This open-topped housing slides out of a cart's end like a drawer and holds its controls, about 12 kg in all; 60 a year. The datum is the middle of the front's lower edge; left is positive. Eight 22 mm panel devices sit at (135, 70), (68, 70), (4, 70), (4, 110), (-58, 70), (-121, 70), (-153, 70) and (-153, 35); the deepest reaches 85 mm back. A bolt's plate has four M4 screws, 64 x 21 mm apart, about (146, 23). The opening is 406 mm wide, less a 13 mm slide on each side, fixed by M4 screws 60 mm up, at 72, 200 and 328 mm back. Three M20 cable glands sit at the rear, 110 mm up, 40 mm apart. Inside lie a 160 x 130 board and three units up to 60 mm high. The board has five M3 holes, one in its middle and four 150 x 120 mm apart; the units have two M4 screws each, 166, 96 and 116 mm apart. A separate lid screws to one side. The frame is 214 mm up.

All the holes can be cut while the sheet is flat, so I laser cut it from 2 mm DC01 and fold four walls up from one floor. The corners are relieved and stay unwelded, and the box is powder coated.

The slides leave 380 mm of width. The 400 mm length holds the deepest panel device, a row of units and the board behind one another, with room for the cables at the rear. The walls are 161 mm high, enough for the upper device and the glands at 110 mm, and well below the frame.

Devices get 22.5 mm holes and glands 20.5. An M4 thread would have under three turns in 2 mm sheet. The bolt's plate, the units and the lid therefore screw into pressed-in nuts, in 5.4 mm holes. The slides' screws pass through 4.5 mm holes. The board stands on M3 standoffs, pressed into 4.2 mm holes.

CAD program (OpenSCAD, mm):

```openscad
/*
Control box.

The origin is the middle of the underside, with z up and the front at y = 200. +x is left as seen from the front,
so the wall called "left" below, at -x, is the right one. BOX_Z and BOX_FRONT are the datum's height and y in the cart;
the other heights, and the places of the units and the board, are the cart's too.
*/

$fn = 96;
eps = 0.01;

SIDES = [-1, 1];
CLEAR_M4 = 4.5;  // clearance hole
PANEL_HOLE = 22.5;
BOX_W = 380;
BOX_L = 400;
BOX_H = 161;
BOX_T = 2;
BOX_R = 2;
BOX_Z = 140;
BOX_FRONT = 1565;
BOX_Y = BOX_FRONT - BOX_L / 2;
CORNER_RELIEF = 2;
CORNER_GAP = 1;
LID_TOP = BOX_Z + BOX_H + BOX_R + BOX_T;
// they draw the lid's right flange on to the box, and clear the cart's end when the drawer is out
LID_SCREW_YS = [0, 150];
LID_SCREW_Z = LID_TOP - 15;
PANEL = [
    [135, 210],                // Isolator
    [68, 210],                 // Battery gauge
    [4, 210],                  // Stop button
    [4, 250],                  // Aerial
    [-58, 210],                // Mode selector
    [-121, 210],               // Pendant socket
    [-153, 210], [-153, 175],  // Push button
];
LATCH_X = 146;
LATCH_Z = 163;
LATCH_SCREWS = [64, 21];
SLIDE_Z = 200;
SLIDE_SCREWS = [-128, 0, 128];
GLAND_XS = [40, 0, -40];
GLAND_Z = 250;
GLAND_HOLE = 20.5;
CLINCH_HOLE = 5.4;
STANDOFF_D = 4.2;
BOX_UNITS = [  // place, screws
    [[-60, 1420], 166],  // PLC
    [[115, 1300], 96],   // Radio receiver
    [[115, 1415], 116],  // Safety relay
];
BOARD_AT = [-90, 1295];
BOARD_SCREWS = [150, 120];

function grid(w, h) = [for (s = SIDES) for (t = SIDES) [s * w / 2, t * h / 2]];

// Holes through a sheet that lies on the XY plane.
module drill(points, d) {
    for (p = points)
        translate([p[0], p[1], -eps])
            cylinder(d = d, h = BOX_T + 2 * eps);
}

module block(w, l, h, x = 0, y = 0, z = 0) {
    translate([x - w / 2, y - l / 2, z])
        cube([w, l, h]);
}

// A rectangle standing on y = 0, with its lower corners rounded.
module trough(w, h, r) {
    hull() {
        for (s = SIDES)
            translate([s * (w / 2 - r), r])
                circle(r);
        translate([-w / 2, r])
            square([w, h - r]);
    }
}

// The section of a sheet bent up at both sides, with r inside the bends.
module bent_section(w, h, t, r) {
    difference() {
        trough(w, h, r + t);
        translate([0, t])
            trough(w - 2 * t, h - t + eps, r);
    }
}

// Four walls folded up from one floor, with relieved corners.
module pan(w, l, h) {
    t = BOX_T;
    edge = BOX_R + BOX_T + CORNER_RELIEF;
    rotate([90, 0, 0])
        linear_extrude(height = l - 2 * edge, center = true)
            bent_section(w, h, t, BOX_R);
    rotate([90, 0, 90])
        linear_extrude(height = w - 2 * edge, center = true)
            bent_section(l, h, t, BOX_R);
    for (s = SIDES) {
        block(w, t, h - edge, y = s * (l - t) / 2, z = edge);
        block(t, l - 2 * (t + CORNER_GAP), h - edge, x = s * (w - t) / 2, z = edge);
    }
}

PANEL_HOLES = [for (p = PANEL) [p[0], p[1] - BOX_Z]];
LATCH_HOLES = [for (p = grid(LATCH_SCREWS[0], LATCH_SCREWS[1])) [LATCH_X + p[0], LATCH_Z + p[1] - BOX_Z]];
UNIT_SCREWS = [for (unit = BOX_UNITS) for (s = SIDES) [unit[0][0] + s * unit[1] / 2, unit[0][1] - BOX_Y]];
BOARD_HOLES = concat(grid(BOARD_SCREWS[0], BOARD_SCREWS[1]), [[0, 0]]);
STANDOFFS = [for (p = BOARD_HOLES) [BOARD_AT[0] + p[0], BOARD_AT[1] + p[1] - BOX_Y]];

difference() {
    pan(BOX_W, BOX_L, BOX_H);

    // front
    translate([0, BOX_L / 2, 0])
        rotate([90, 0, 0]) {
            drill(PANEL_HOLES, PANEL_HOLE);
            drill(LATCH_HOLES, CLINCH_HOLE);
        }

    // back
    translate([0, BOX_T - BOX_L / 2, 0])
        rotate([90, 0, 0])
            drill([for (x = GLAND_XS) [x, GLAND_Z - BOX_Z]], GLAND_HOLE);

    // floor
    drill(UNIT_SCREWS, CLINCH_HOLE);
    drill(STANDOFFS, STANDOFF_D);

    // sides
    for (x = [-BOX_W / 2, BOX_W / 2 - BOX_T])
        translate([x, 0, 0])
            rotate([90, 0, 90])
                drill([for (y = SLIDE_SCREWS) [y, SLIDE_Z - BOX_Z]], CLEAR_M4);

    // left
    translate([-BOX_W / 2, 0, 0])
        rotate([90, 0, 90])
            drill([for (y = LID_SCREW_YS) [y, LID_SCREW_Z - BOX_Z]], CLINCH_HOLE);
}
```
